- The tray that leads a motor's power cable through the frame wall. Heights are from the motor axis; z is rearward from the frame's rear face.
- Frame: flat at height 19, but seen from the rear the flat ends 2.9 mm right of centre and rounds away with a 12 mm radius, to height 16.7 at 10 mm. A slot at z -3.2, 8.8 mm across and 4.1 mm along, with an M2 thread 6.5 mm either side. The bore inside begins at height 17.5, and a bracket's rim fills it behind z -2. Behind the frame, a cover continues the same outline.
- Through the slot: four 1.6 mm cores side by side, one with a lug 5.5 mm wide and 2.1 mm high. The frame's edges must not touch them.
- Cap: joint at height 25.2, 20 mm wide, z -14 to 5.5. Two hooks enter the front wall, 4.8 to 7.2 mm off centre, 1.3 to 2.5 mm below the joint where they are widest. Two 2.2 mm screws at z 3, 4.2 mm off centre, reach 4.8 mm deep.
- Cable: 7 mm, centred on the joint, leaves forward; pull 50 N. A rubber bush round it takes up the first 2.3 mm behind the front wall, in tray and cap.
- Splashes; 50,000 a year.

A 50 N pull acts 6.2 mm above the frame and tries to tip the tray over its front edge. The M2 screws sit 10.6 mm behind that edge, so they share 50 × 6.2/10.6 = 29 N, which is little.

- Moulded in flame-retardant, glass-filled PBT with 1.3 mm walls. The underside follows the frame, so the floor is 1.3 mm thick under the left screw head, seen from the rear, and about 1.9 mm under the right.
- A chimney, 8.6 x 3.9 mm outside, stands in the frame's slot. It locates the tray, takes the pull in shear, and its 0.8 mm wall holds the cores off the metal edges. Its 7.0 x 2.3 mm bore passes the four cores, and the lug lying flat.
- The tray runs on behind the frame to z 5.5, where two bosses take the cap's screws. It clears the cover by 0.1 mm.
- Each boss is 4.6 mm across and joins the rear wall, but not the side wall. Carried on to the side walls, the bosses would fill the rear corners solid, about 8 x 4.8 mm beside 1.3 mm walls, and would sink and might hold voids. So each ends 6.5 mm off centre: that leaves at least 1.3 mm round its hole and a 2 mm gap to the side wall.
- Two openings in the front wall take the hooks, so the cap needs no screws beside the cable.
- The front wall has a round-bottomed gap for the cable. The bush behind it keeps splashes out there and at the hooks' openings; a bead of sealing adhesive does so between tray and frame, in one ring round the slot and both M2 screws, and on the cap's joint.

The model, in CadQuery:

```python
"""Power outlet base. x is the height above the motor's axis, y lies across, and z runs rearward from the motor's mounting face: the frame's rear face is at z 61.5."""

from math import radians, tan
import cadquery as cq

BODY, LOBE_R, BLEND_R = 38, 3, 12
FRAME_Z, SEAM_Z, END_Z = 9.5, 61.5, 94.5
DRAFT = 1.5
PIN_DRAFT = 0.5
CLEAR = {2: 2.4, 2.5: 2.9, 3: 3.4}
COVER_PLAY = 0.1
EAR_D = 4.6
TAPPING_PILOT = 1.75


class POWER:
    """A cable outlet: a tray on the body and a cap that hooks into its front wall and takes two screws at the rear."""
    front = 47.5
    hood_end = 62
    rear = 67
    width = 20
    floor = 20.3
    split = 25.2
    cable_x = 25.2
    cable_d = 7
    screw_seat = 27.4
    hook_y = 4.8
    screw_z = (hood_end + rear) / 2


OUTLET_WALL = 1.3
OUTLET_R = 2
CAP_SCREW_Y = 4.2
CAP_SCREW_L = 7
CABLE_PLAY = 0.6
HOOK_W = 1.5
HOOK_TOE = (1.2, 0.9)
HOOK_DROP = 1.3
HOOK_PLAY = 0.15
CHIMNEY_X, CHIMNEY_WALL, CHIMNEY_PLAY = 17.8, 0.8, 0.2
WINDOW_Z = 58.3
WINDOW = (8.8, 4.1)
BASE_SCREW_Y = 6.5


def level(z):
    return cq.Workplane("XY", origin=(0, 0, z))


def side(x):
    """A plane that faces the outlets' way; its own x is the motor's y, and its own y the motor's z."""
    return cq.Workplane("YZ", origin=(x, 0, 0))


def body(z0, z1, inset=0):
    """The body's outside between two levels."""
    half = BODY / 2 - inset
    cut = half * tan(radians(22.5))
    lobes = ">(1,1,0) or <(1,1,0)"
    return (
        level(z0)
        .polyline([(half, half), (-cut, half), (-half, cut), (-half, -half), (cut, -half), (half, -cut)])
        .close()
        .extrude(z1 - z0)
        .edges(f"|Z exc ({lobes})").fillet(BLEND_R - inset)
        .edges(lobes).fillet(LOBE_R - inset)
    )


def outlet_block(outlet, depth, inset=0):
    """A rounded block that narrows from the split toward the body."""
    plan = (
        cq.Sketch()
        .rect(outlet.width - 2 * inset, outlet.rear - outlet.front - 2 * inset)
        .vertices()
        .fillet(OUTLET_R - inset)
    )
    return (
        cq.Workplane("YZ", origin=(outlet.split, 0, (outlet.front + outlet.rear) / 2))
        .placeSketch(plan)
        .extrude(-depth, taper=DRAFT)
    )


def cable_way(outlet):
    """The opening in the front wall: round at the cable, straight from there to beyond the split."""
    width = outlet.cable_d + CABLE_PLAY
    return (
        level(outlet.front - 1)
        .center(outlet.cable_x + outlet.cable_d / 2, 0)
        .slot2D(outlet.cable_d + width, width)
        .extrude(OUTLET_WALL + 1.3)
    )


def hook_eyes(outlet, lead=1):
    """The two openings in a tray's front wall that the cap's hooks slide into."""
    near, far, toe = outlet.hook_y - HOOK_PLAY, outlet.hook_y + HOOK_W + HOOK_PLAY, outlet.split - HOOK_DROP
    foot, tip = toe - HOOK_TOE[0] - HOOK_PLAY, far + HOOK_TOE[1]
    return (
        level(outlet.front - lead)
        .polyline([(outlet.split, near), (outlet.split, far), (toe, far), (toe, tip), (foot, tip), (foot, near)])
        .close()
        .extrude(lead + OUTLET_WALL + 0.6)
        .mirror("XZ", union=True)
    )


def tray_hollow(outlet):
    """A tray's inside, with the screw bosses and their pilot holes."""
    depth = outlet.split - outlet.floor
    bosses = (
        side(outlet.floor)
        .pushPoints([(y, outlet.screw_z + EAR_D / 2) for y in (-CAP_SCREW_Y, CAP_SCREW_Y)])  # clear of the side walls, against sink marks
        .slot2D(2 * EAR_D, EAR_D, 90)
        .extrude(depth, taper=DRAFT)
    )
    pilots = (
        side(outlet.split)
        .pushPoints([(y, outlet.screw_z) for y in (-CAP_SCREW_Y, CAP_SCREW_Y)])
        .circle(TAPPING_PILOT / 2)
        .extrude(outlet.screw_seat - outlet.split - CAP_SCREW_L - 0.6, taper=PIN_DRAFT)
    )
    return outlet_block(outlet, depth, OUTLET_WALL).cut(bosses).union(cable_way(outlet)).union(pilots)


def chimney(x, wall=0):
    """The chimney's outside, or its bore, from x down to its end."""
    length, width = [size - CHIMNEY_PLAY - 2 * wall for size in WINDOW]
    return (
        side(x)
        .center(0, WINDOW_Z)
        .slot2D(length, width)
        .extrude(CHIMNEY_X - x, taper=PIN_DRAFT)
    )


base_screw_holes = (
    side(POWER.floor)
    .pushPoints([(-BASE_SCREW_Y, WINDOW_Z), (BASE_SCREW_Y, WINDOW_Z)])
    .circle(CLEAR[2] / 2)
    .extrude(-2.5)
)

base = (
    outlet_block(POWER, POWER.split - (BODY / 2 - 3))
    .cut(body(FRAME_Z, SEAM_Z))
    .cut(body(SEAM_Z, END_Z, -COVER_PLAY))
    .union(chimney(BODY / 2 + 0.5))  # a chimney lines the frame's window and locates the base
    .cut(tray_hollow(POWER))
    .cut(chimney(POWER.floor, CHIMNEY_WALL))  # for the four cores side by side
    .cut(base_screw_holes)
    .cut(hook_eyes(POWER))
)

result = base
```
